The clamp pad of our forklift hangs from a slide on two parallel links, so it can float up and down. One piece on the slide must end that float both ways.

Take the slide's lower edge as height 0 and the links' pins on the slide as x = 0, forward positive. The slide's two side plates leave 162 between them and end at x = 220. The lower link is a tube 160 wide. When the pad hangs lowest, the link lies level with its underside at height 15. When the pad is pushed up fully, its flat board arrives at height 0 from below.

The pad's weight acts at x = 750; allow 800 N there, with the shock of landing. The pad lands on this stop each time the clamp lifts off a stack, many times an hour. The tube's wall is only 3 mm, so don't dent it. 100 a year.

The two landing faces lie 15 apart, one above the other, so a single flat block can do both jobs: the link lands on its top and the board on its underside. Cut from 15 mm S355 plate, its landing faces need no machining, as the plate's own thickness sets that distance.

I place it far forward, from x = 130 to 210, because the force falls with distance from the pins. At the outer edge it is 800 × 750 / 210 = 2.9 kN; at the inner edge it would be 4.6 kN. The block bears the thin tube over its full width. Plate varies by some tenths in thickness, so the tube may land on the block's front or rear edge instead of the whole 80 length. At worst each of its 3 mm side walls then takes 2.3 kN; spread over 12 mm, that is 2,300 / (3 × 12) = 64 N/mm², which doesn't dent it. Both of these top edges are rounded by 1, so that they don't cut into the tube.

Bending between the side plates is small: 4,600 × 162 / 8 / (80 × 15² / 6) = 31 N/mm².

The rectangle is laser-cut and welded to both side plates, so it also ties them together near their free ends. It is painted with the slide.

A square-edged block would leave no room for its side welds. The tube clears each side plate by only 1, so a fillet along the top could catch it, and a bead underneath would hold the board off. So the block's two 80 long lower edges have a 5 mm bevel, and the welds in them are ground flush. With a throat of 3 they carry 4,600 / (2 × 80 × 3) = 10 N/mm² on average. When the tube lands on the block's rear edge, the load sits at the welds' end, 40 from their middle, and the stress there is 1 + 6 × 40 / 80 = 4 times as high: 38 N/mm², which is still low.

The model, in CadQuery:

```python
"""Link stop.

Here x runs rearward, and the links' pins on the slide lie at x = -300.
The solid's z = 0 is the slide's lower edge; the heights below count from the floor.
"""

import cadquery as cq

PAD_Z = 1735
FOAM_T = 25
BOARD_T = 15
BOARD_Z = PAD_Z + 2 * FOAM_T
SLIDE_Z = BOARD_Z + BOARD_T
SLIDE_FRONT = -520
LINK_H = 80
LINK_Z = (1855, 1950)
ARM_Y = 81
WELD_BEVEL = 5  # the side welds lie in it, ground flush
LANDING_R = 1  # the tube may land on the front or rear top edge


result = (
    cq.Workplane("XY", origin=(SLIDE_FRONT + 10, 0, 0))
    .box(80, 2 * ARM_Y, LINK_Z[0] - LINK_H / 2 - SLIDE_Z, centered=(False, True, False))
    .edges("|X and <Z")
    .chamfer(WELD_BEVEL)
    .edges("|Y and >Z")
    .fillet(LANDING_R)
)
```
